Hot jaw that seals an 80 mm wide sachet above and below a cut, and hides the knife until the film is clamped. Origin: middle of the sealing face, jaw open; mm.

- Opposite: a hot jaw without springs, face 110 x 22, with a 3 mm slot along its middle.
- Force: 390 N in all, from springs on two M5 studs, 30 to each side, shoulders 30 behind the face.
- Motion: after clamping, the jaw gives way 4 mm and may rock 1.5 degrees to lie flat. The knife doesn't move with it.
- Knife: level, 1.5 thick, 96 long, lying 1 to 11 behind the face. Its tang, 28 wide, runs straight back to the arm.
- Heater: cartridge 8 x 100, 100 W, from one end, held by an M4 set screw from behind, at the middle of the jaw's length.
- Two M6 probes on top, threads 5 long.
- Room: 44 behind the face, 65 toward the cabinet.
- Up to 240 °C; 300 a year.

One block does three jobs here: its upper land closes the next bag's bottom, its lower land the full bag's top, and the slot between them houses the knife. It is milled from C45, 110 long and 30 square, and nickel plated. Steel spreads the heat well enough, because the heater fills 100 of the 110 mm.

Bevels of 4 mm leave a face 22 high. Six fine V-grooves, each 1 mm wide, run along it. Less these and the opposite jaw's slot, 13 mm meets the film: 390 N / (80 x 13) = 0.375 MPa.

The knife's slot is 2 wide, 0.25 clear on each side, and 13 deep, 2 more than the knife's back needs. Behind it an opening of 38 x 6.5 lets the tang through, with 5 mm at each end and 2.5 above and below, so the jaw can rock without touching it.

The heater can't lie on the middle line, where the tang passes. Its bore is 8.5 lower, which clears the tang's opening by 1.25 mm.

CAD program (CadQuery, mm):

```python
"""Knife jaw. It hides the knife until it has clamped the film; as it then gives way on its springs, the knife goes on with the arm."""

import cadquery as cq

NEAR, FAR = -1, 1  # this jaw and the opposite one
PITCH = {3: 0.5, 4: 0.7, 5: 0.8, 6: 1, 8: 1.25, 10: 1.5}
RIB_DEPTH = 0.5
JAW_RIBS = (-8.5, -6, -3.5, 3.5, 6, 8.5)
JAW_BEVEL = 4
JAW_HEATER_D = 8
JAW_HEATER_Z = -8.5
PROBE_THREAD = 5
JAW_L = 110
JAW_T = 30
JAW_STUD_PITCH = 60
JAW_HEATER_Y = 16
JAW_PROBE_X = 15
JAW_PROBE_Y = 24
JAW_TAPS = {NEAR: 5, FAR: 6}  # M5 for this jaw's studs, M6 for the opposite jaw's screws
KNIFE_SLOT = (2, 13)
TANG_WAY = (38, 6.5)
JAW_STUD_DEPTH = 16


def about(size):
    return -size / 2, size / 2


def tap(points, m, depth):
    """Blind tapped holes, drilled three pitches deeper than the thread."""
    pitch = PITCH[m]
    return points.cboreHole(m - pitch, m, depth, depth + 3 * pitch)


def jaw_block(slot, depth, side, probe_xs):
    """Its ribbed face is y = 0: the upper land closes the next bag's bottom, the lower one the full bag's top."""
    low, high = about(JAW_T)
    body = (
        cq.Workplane("YZ")
        .polyline([
            (JAW_BEVEL, low),
            (JAW_T, low),
            (JAW_T, high),
            (JAW_BEVEL, high),
            (0, high - JAW_BEVEL),
            (0, low + JAW_BEVEL),
        ])
        .close()
        .extrude(JAW_L / 2, both=True)
    )
    body = body.cut(cq.Workplane("XY").box(JAW_L, depth, slot, centered=(True, False, True)))
    for z in JAW_RIBS:
        rib = (
            cq.Workplane("YZ")
            .polyline([(0, z - RIB_DEPTH), (RIB_DEPTH, z), (0, z + RIB_DEPTH)])
            .close()
            .extrude(JAW_L / 2, both=True)
        )
        body = body.cut(rib)

    heater = (
        cq.Workplane("YZ")
        .center(JAW_HEATER_Y, JAW_HEATER_Z)
        .circle(JAW_HEATER_D / 2)
        .extrude(JAW_L / 2, both=True)
    )
    back = cq.Workplane("XZ", origin=(0, JAW_T, 0))
    studs = (
        back.pushPoints([(x, 0) for x in about(JAW_STUD_PITCH)])
        .circle(JAW_TAPS[side] / 2)
        .extrude(JAW_STUD_DEPTH)
    )
    body = body.cut(heater).cut(studs)

    top = cq.Workplane("XY", origin=(0, 0, JAW_T / 2))
    probes = body.copyWorkplane(top).pushPoints([(x, JAW_PROBE_Y) for x in probe_xs])
    body = tap(probes, 6, PROBE_THREAD + 1.6)

    # for the M4 set screw that holds the heater
    lead = (
        cq.Workplane("XZ", origin=(0, JAW_T, JAW_HEATER_Z))
        .circle(4 / 2)
        .extrude(JAW_T - JAW_HEATER_Y)
    )
    return body.cut(lead)


jaw = jaw_block(*KNIFE_SLOT, NEAR, (-JAW_PROBE_X, JAW_PROBE_X))
tang_way = (
    cq.Workplane("XZ", origin=(0, JAW_T, 0))
    .slot2D(*TANG_WAY)
    .extrude(JAW_T - KNIFE_SLOT[1] + 1)
)
jaw = jaw.cut(tang_way)

result = jaw
```
